A robot arm stands on a welded deck only 10 mm thick. It needs a mounting between the two, one that lets the arm return to its taught position after removal.

From the arm's vertical axis:
- Deck: M10 threads right through it at (±118, ±62) and 8 mm dowels standing up at (±118, 0). The dowels' spacing may be slightly out.
- Arm foot: cast aluminium, 200 mm square and 18 mm thick, with M10 clearance holes at (±80, ±80) and round 8.02 mm holes for 8 mm dowels at (0, ±91). The arm's socket box, 112 mm wide, has its underside level with the foot's and reaches beyond it to x = 108.
- The arm's screws are M10 × 30, and their ends must not touch the deck.
- Peak loads: 350 Nm tilting and 250 Nm twisting.
- The deck's screws must be reachable with the arm in place.
- Coolant drips here, and an electrical bay lies under the deck. 40 a year.

The thin deck can't give the arm's screws a deep thread, so this plate does. I mill it from S235, 260 mm square and 15 mm thick. The M10 × 30 screws pass the 18 mm foot and engage 12 mm, stopping 3 mm above the deck.

The deck screws' 11 mm holes lie outside the foot. Their heads clear its edge by 10 mm and the socket box by 3.7 mm, so a key reaches them.

One deck dowel fits an 8.02 mm hole. The other fits a slot 2 mm longer than wide, which only stops rotation and forgives the spacing. The arm's own dowels are pressed into 7.98 mm holes, 182 mm apart. If they took all the twist, each would carry 250 / 0.182 = 1.4 kN. Drilling and reaming in one set-up keeps the two patterns true to each other.

The arm's dowels need what the deck's have: a slot. Two round holes in the foot forgive only 0.02 mm of spacing, and since aluminium grows more than steel, 10 K of warming alone takes 182 × 10 × 0.0000095 = 0.017 mm. The foot may then jam on its dowels or not go back on. So I ask the foot's designer to make its dowel hole at (0, 91) a slot, 8.02 mm wide and 2 mm longer along y. The slot's sides still take their share of the twist, and this plate holds both dowels in round holes to suit.

The plate is painted only on its edges and on top outside the foot and the socket box, which rests on the plate too and would be tilted by paint. Both seats, all holes and the faces under the screw heads are masked, since paint would block the dowels and let the screws work loose. The deck's screws go in with sealant, so that no coolant creeps down their threads into the electrical bay.

CAD program (build123d, mm):

```python
"""Pedestal. ."""

import math
from build123d import *

CLEAR = {2.5: 2.9, 3: 3.4, 4: 4.5, 5: 5.5, 6: 6.6, 8: 9, 10: 11}
PEDESTAL = 260
PEDESTAL_T = 15
PEDESTAL_SCREWS = (236, 124)
DOWEL_SLOT = 2  # the pedestal's second dowel only clocks it, in a slot so much longer than wide
BASE_SCREWS = 160
BASE_DOWEL_X = 91
DOWEL_SEAT = 7.98
DOWEL_HOLE = 8.02
UP = (0, 0, 1)
RIGHT = (1, 0, 0)
HANGING = (Align.CENTER, Align.CENTER, Align.MAX)


def corners(w, h=None, about=(0, 0)):
    return [(about[0] + i * w / 2, about[1] + j * (h or w) / 2) for i in (-1, 1) for j in (-1, 1)]


def pair(dx, dy, about=(0, 0)):
    return [(about[0] + i * dx / 2, about[1] + i * dy / 2) for i in (-1, 1)]


def top(z, x=0, y=0):
    return Plane((x, y, z), x_dir=RIGHT, z_dir=UP)


def drill(plane, points, d, depth):
    with Locations(*[plane.location * Pos(*p) for p in points]):
        Cylinder(d / 2, depth, align=HANGING, mode=Mode.SUBTRACT)


def shape(points, radius=0):
    """A sketch through points, with rounded corners."""
    area = sum(a[0] * b[1] - b[0] * a[1] for a, b in zip(points, points[1:] + points[:1]))
    with BuildSketch() as sketch:
        Polygon(*(points if area > 0 else points[::-1]), align=None)
        if radius:
            fillet(sketch.vertices(), radius)
    return sketch.sketch


def rectangle(w, h, radius, about=(0, 0)):
    a, b, c, d = corners(w, h, about)
    return shape([a, c, d, b], radius)


def slot(start, end, width):
    run = Vector(end) - Vector(start)
    with BuildSketch() as sketch:
        with Locations((Vector(start) + Vector(end)) / 2):
            SlotCenterToCenter(run.length, width, rotation=math.degrees(math.atan2(run.Y, run.X)))
    return sketch.sketch


def sink(plane, sketch, depth):
    extrude(plane * sketch, depth, dir=-plane.z_dir, mode=Mode.SUBTRACT)


PEDESTAL_DOWELS = pair(PEDESTAL_SCREWS[0], 0)
PEDESTAL_SLOT = pair(DOWEL_SLOT, 0, PEDESTAL_DOWELS[1])

face = top(PEDESTAL_T)
with BuildPart() as part:
    extrude(rectangle(PEDESTAL, PEDESTAL, 15), PEDESTAL_T)
    drill(face, corners(*PEDESTAL_SCREWS), CLEAR[10], PEDESTAL_T)
    drill(face, PEDESTAL_DOWELS[:1], DOWEL_HOLE, PEDESTAL_T)
    sink(face, slot(*PEDESTAL_SLOT, DOWEL_HOLE), PEDESTAL_T)
    drill(face, corners(BASE_SCREWS), 10, PEDESTAL_T)
    drill(face, pair(0, 2 * BASE_DOWEL_X), DOWEL_SEAT, PEDESTAL_T)

result = part.part
```
